Four posts hold a motor plate parallel to a bulkhead, 96 mm behind it, in the drive bay of a food machine, so 6,000 are made a year. Each is screwed at both ends through 4.2 mm holes, in 1.5 mm sheet at the bulkhead and 2 mm at the motor plate. A tie plate, whose holes are cut to suit the posts, steadies them about 58 mm from the bulkhead. The plate carries two gearmotors of 0.57 kg each, a jammed gear pushes it sideways with 140 N, and the gear mesh tolerates a shift of about 0.2 mm.

Stiffness decides the diameter, since a shift at the motor plate opens the gear mesh. Take the worst case, in which one post bears the whole 140 N on the 37.5 mm beyond the tie plate. A 12 mm bar then moves 140 × 37.5² × 95 / (3 × 193,000 × 1,018) = 0.03 mm, apart from the play in its holes. That is a small part of the 0.2 mm allowed.

The length of 96 mm is the one dimension that matters for squareness, so both ends are faced. Each end has an M4 thread 10 mm deep, which takes an M4 × 10 screw through either sheet without bottoming.

The post is turned from 303 bar, which cuts and taps easily and needs no coating. Both ends are threaded alike, so it can go in either way round.

CAD program (FreeCAD, mm):

```python
"""Spacer post."""

import FreeCAD as App
import Part
from FreeCAD import Vector
from math import radians, tan

POST_TAP = (4, 10)
POST_D = 12
POST_L = 96


def tapped(d, depth):
    """A blind tapped hole from z = 0 inward, with the tap drill's point below it."""
    core, drilled = {3: 1.25, 4: 1.65}[d], depth + d / 2 + 1
    thread = Part.makeCylinder(d / 2, depth)
    drill = Part.makeCylinder(core, drilled - depth, Vector(0, 0, depth))
    point = Part.makeCone(core, 0, core * tan(radians(31)), Vector(0, 0, drilled))
    return thread.multiFuse([drill, point])


def pillar(d, length, thread, depth):
    bar = Part.makeCylinder(d / 2, length)
    bar = bar.makeChamfer(0.3, [e for e in bar.Edges if e.CenterOfMass.z < 0.01])
    bar = bar.makeChamfer(0.5, [e for e in bar.Edges if e.CenterOfMass.z > length - 0.01])
    hole = tapped(thread, depth)
    top = App.Placement(Vector(0, 0, length), App.Rotation(Vector(1, 0, 0), 180))
    return bar.cut(hole).cut(hole.transformed(top.toMatrix()))


result = pillar(POST_D, POST_L, *POST_TAP)
Part.show(result)
```
